To lock the dose on a laboratory dispenser, the user tightens a small hand knob against a plastic pointer plate; wet gloves must be able to do it. An M3 stainless stud stands 5.4 mm out of the plate's outer face, which is the datum, when the knob is tight. The clamp force must reach at least 40 N, and one and a half turns free the plate. At the zero setting the sleeve's wider head begins 12 mm above the stud's axis. The knob is loosened and tightened many times a day, over years, among reagent splashes. Yearly quantity: 20,000.

Clamping with 40 N takes about 40 × (0.08 + 0.31) = 16 N·mm in the thread, for its pitch and for a friction of 0.2. The collar rubs on the plate at a mean radius of about 4 mm, PP on PP with a friction of about 0.3, and adds 0.3 × 4 × 40 = 48 N·mm. At a grip radius of 5 mm the 64 N·mm are roughly 13 N from the fingers, which is light work for thumb and finger on a ribbed grip, so a small knob is enough and fits under the head.

The body is moulded in PP. A PP thread would wear under daily use, so a 4 mm hole, 7 mm deep, takes a brass M3 × 6 insert set in by heat. The stud ends 1.6 mm short of the hole's bottom, so the knob always clamps the plate before it runs out of thread. Two millimetres of plastic close the top.

Twelve rounded ribs give grip. They and the body narrow toward the top, so that the knob leaves the mould. A 10.8 mm collar, 1.2 mm thick, spreads the clamp on the plate and leaves 6.6 mm to the head. The knob is 9 mm high.

CAD program (CadQuery, mm):

```python
"""Knob."""

import cadquery as cq

KNOB_R = 5.4
KNOB_L = 9
KNOB_FLUTES = 12


def grip_rib(root, tip, r):
    """A round rib that tapers from its root to its tip, both (radius, height)."""
    start, end = cq.Vector(root[0], 0, root[1]), cq.Vector(tip[0], 0, tip[1])
    axis = end - start
    rib = cq.Workplane(obj=cq.Solid.makeCone(r, 0.85 * r, axis.Length, start, axis))
    return rib.faces(">Z").edges().fillet(0.4 * r)


knob = (
    cq.Workplane(obj=cq.Solid.makeCone(4.9, 4.1, KNOB_L))
    .faces(">Z")
    .edges()
    .fillet(0.6)
)
rib = grip_rib((4.4, -0.5), (3.8, KNOB_L - 0.3), 0.95)
for i in range(KNOB_FLUTES):
    knob = knob.union(rib.rotate((0, 0, 0), (0, 0, 1), i * 360 / KNOB_FLUTES))

knob = (
    knob.cut(cq.Workplane("XY").circle(2 * KNOB_R).extrude(-2))
    .union(cq.Workplane("XY").circle(KNOB_R).extrude(1.2))
    .cut(cq.Workplane("XY").circle(2).extrude(7))  # for a heat-set insert M3 x 6
)

result = knob
```
